- Catches leaks under seven solvent and resist valves outside a side panel, and must hold 100 ml.
- Datum: the panel's outer face (x, outward), the panel's front edge (y, backward), the module's shelf (z).
- Valves and their fittings stand over x 20 to 125, y 15 to 212.
- Two valve rails cross above; their underside is at z 101.
- Panel: M4 threads at y 35 and 100, an M3 thread at y 215, all at z 94. Air tubes and a cable come through a slot from y 130 to 200, z 85.5 to 98.5.
- Leak sensor: M3 thread in its front, 6.5 mm above its sensing face, which should hang just clear of the tray's floor at x 66.5.
- Liquids: PGMEA, PGME, photoresist.
- Yearly need: 200.

Solvent and a sensor that watches the floor call for a flat, tight pan: 2 mm stainless 304, cut by laser, folded up on four sides and welded at the corners.

It measures 140.5 × 230 mm, so every valve drips inside it. Three walls are 13 mm high. The fourth, against the panel, rises to z 100, just under the rails, and takes the three screws at z 94, above any liquid. A 76 mm notch in it lets the tubes in; its sill is at z 85.

The sensor's screw passes the front wall 6.8 mm above the floor, which hangs the sensor 0.3 mm clear. That hole is the lowest opening. Below its edge the tray holds 136.5 × 226 × 5.1 mm, about 157 ml, so the 100 ml stay in even if the screw weeps.

The bends stop 4 mm short of the corners. Walls that stopped there too would leave 2.8 mm between their inner edges: more than the sheet's thickness, and too wide to weld tight with certainty. Above the bends, each wall therefore runs 1.9 mm farther at both ends, which leaves only 0.14 mm between the inner edges for the weld to close. Between the bends a hole stays at the foot of each corner, up to 2.8 mm wide but only 2 mm high; the welder fills it with rod over a copper backing. It lies below the level of 100 ml, so each tray must be filled with water to show that it is tight.

The part in build123d (millimetres):

```python
"""Valve tray. A drip tray; its corners are welded shut.

The panel's outer face lies at x = -341.5, and outward is -x; the panel's front edge lies at y = 100. z counts from the shelf.
"""

from build123d import *

UP = (0, 0, 1)
LEFT = (-1, 0, 0)
RIGHT = (1, 0, 0)
BACK = (0, 1, 0)
CUT = Mode.SUBTRACT
STANDING = (Align.CENTER, Align.CENTER, Align.MIN)


def grid(xs, ys, zs):
    """Every point that the three coordinates, or lists of coordinates, give."""
    xs, ys, zs = (v if isinstance(v, (tuple, list)) else (v,) for v in (xs, ys, zs))
    return [(x, y, z) for x in xs for y in ys for z in zs]


def pair(half, centre=0):
    return (centre - half, centre + half)


def inset(span, by):
    return (span[0] + by, span[1] - by)


CLEAR = {2: 2.2, 3: 3.4, 4: 4.5, 5: 5.5, 6: 6.6}
HALF = 340
PANEL_T = 1.5
DECK_Z = 100
TUBE_PORT = (265, 92)
TRAY_X, TRAY_Y, TRAY_Z, TRAY_T = (-482, -HALF - PANEL_T), (100, 330), (74, 87), 2
TRAY_SCREWS, TRAY_REAR_SCREW = grid(-HALF, (135, 200), 94), [(-HALF, 315, 94)]
LEAK_SCREW = (-408, TRAY_Y[0], 82.8)
CORNER_GAP = 0.1  # between the walls, along x and y, for the weld to close


def facing(point, way):
    """The place at a point whose z axis looks along way."""
    return Plane(origin=point, z_dir=way).location


def bosses(d, points, way, length, mode=Mode.ADD):
    with Locations(*[facing(p, way) for p in points]):
        Cylinder(d / 2, length, align=STANDING, mode=mode)


def holes(d, points, way, depth):
    bosses(d, points, way, depth, CUT)


def across(axis, at):
    """The sketch plane across an axis, and the axis. Sketch coordinates are y, z across X; x, z across Y; x, y across Z."""
    return {"X": (Plane.YZ.offset(at), RIGHT), "Y": (Plane.XZ.offset(-at), BACK), "Z": (Plane.XY.offset(at), UP)}[axis]


def outline(plane, corners):
    """A sketch through corners (u, v) or (u, v, radius)."""
    with BuildSketch(plane) as sketch:
        Polygon(*[c[:2] for c in corners], align=None)
        for u, v, radius in [c for c in corners if len(c) == 3]:
            fillet(sketch.vertices().sort_by_distance((u, v, 0))[0], radius)
    return sketch.sketch


def prism(axis, corners, span, mode=Mode.ADD):
    plane, way = across(axis, min(span))
    extrude(outline(plane, corners), amount=abs(span[1] - span[0]), dir=way, mode=mode)


def slab(axis, u, v, radius, span, mode=Mode.ADD):
    """A rectangle with round corners, extruded."""
    prism(axis, [(u[0], v[0], radius), (u[1], v[0], radius), (u[1], v[1], radius), (u[0], v[1], radius)], span, mode)


def folded(axis, path, t, span):
    """Sheet of thickness t that lies to the left of a path, bent at an inside radius of t."""
    near = [Vector(*p) for p in path]
    ways = [(b - a).normalized() for a, b in zip(near, near[1:])]
    lefts = [Vector(-w.Y, w.X) for w in ways]
    far = [p + (m + n) * (t / (1 + m.dot(n))) for p, m, n in zip(near, [lefts[0], *lefts], [*lefts, lefts[-1]])]
    radii = [(2 * t, t) if a.cross(b).Z > 0 else (t, 2 * t) for a, b in zip(ways, ways[1:])]
    faces = [[(p.X, p.Y, *r[k:k + 1]) for p, r in zip(side, [(), *radii, ()])] for k, side in enumerate((near, far))]
    prism(axis, faces[0] + faces[1][::-1], span)


(left, right), (front, back), (foot, rim) = TRAY_X, TRAY_Y, TRAY_Z
with BuildPart() as tray:
    folded("X", [(front, rim), (front, foot), (back, foot), (back, rim)], TRAY_T, inset(TRAY_X, 2 * TRAY_T))
    folded("Y", [(left, rim), (left, foot), (right, foot), (right, DECK_Z)], TRAY_T, inset(TRAY_Y, 2 * TRAY_T))
    bend = foot + 2 * TRAY_T
    for axis, ends, walls in (("X", TRAY_X, ((front, rim), (back - TRAY_T, rim))), ("Y", TRAY_Y, ((left, rim), (right - TRAY_T, DECK_Z)))):
        for face, top in walls:  # above the bends, the walls run on to the corners
            prism(axis, [(face, bend), (face + TRAY_T, bend), (face + TRAY_T, top), (face, top)], inset(ends, TRAY_T + CORNER_GAP))
    slab("X", pair(38, TUBE_PORT[0]), (rim - 2, DECK_Z + 10), 4, pair(5, right), CUT)
    holes(CLEAR[4], TRAY_SCREWS, LEFT, 5)
    holes(CLEAR[3], TRAY_REAR_SCREW, LEFT, 5)
    holes(CLEAR[3], [LEAK_SCREW], BACK, TRAY_T)

result = tray.part
```
